Polycarbonate covers can crack where they are clamped hard. At each cooling nozzle, this part lies between the cover and a steel bush and holds the cover down softly.

- Bush: 17 mm neck and 32 mm flange. The flange's underside is fixed 3.3 mm above the cover's highest line.
- Cover: outside radius about 330 mm, with a 23 mm hole round the neck.
- The cover expands with heat and may shift 3 mm any way; the part must let it slide and still cover the hole.
- It must not rattle at 3 g, and must contain nothing that attacks polycarbonate.
- Hot, wet, in sunlight.
- 120 a year.

The bush fixes the gap, so the pad's thickness sets how hard the cover is held. I take 4 mm silicone sheet. Along the cover's highest line it is squeezed to 3.3 mm, by 17.5 %. Toward the sides the cover curves away, and at the flange's edge the gap is 3.3 + 16² / 660 = 3.7 mm, which still leaves 8 %. A 3 mm sheet would not touch at all.

Silicone stands heat, water and sun, and does not attack polycarbonate.

The ring has the bush's own sizes, 17 mm inside and 32 mm outside. The neck keeps it centred while the cover slides beneath. With the 23 mm hole shifted by the full 3 mm, 1.5 mm of pad still laps over its far edge.

Plain rings like this are cut from sheet, with no mould.

The part in build123d (millimetres):

```python
"""Nozzle pad."""

from build123d import *

NOZZLE_BUSH = (13.5, 17, 32, 6.7)
PAD_T = 4


def outline(*corners):
    """A sketch through corners (x, y) or (x, y, radius)."""
    points = [c[:2] for c in corners]
    turn = sum(a[0] * b[1] - a[1] * b[0] for a, b in zip(points, points[1:] + points[:1]))
    with BuildSketch() as sketch:
        Polygon(*(points if turn > 0 else points[::-1]), align=None)
        for corner in corners:
            if len(corner) > 2 and corner[2]:
                fillet(sketch.vertices().sort_by_distance((*corner[:2], 0))[0], corner[2])
    return sketch.sketch


def section(*corners):
    """A half section (radius, z) to revolve."""
    return Plane.XZ * outline(*corners)


def ring(inner, outer, z0, z1):
    revolve(section((inner, z0), (outer, z0), (outer, z1), (inner, z1)), Axis.Z)


def make_annulus(bore, outside, width):
    """A washer, or one ring of a bearing."""
    with BuildPart() as part:
        ring(bore / 2, outside / 2, 0, width)
    return part.part


result = make_annulus(*NOZZLE_BUSH[1:3], PAD_T)
```
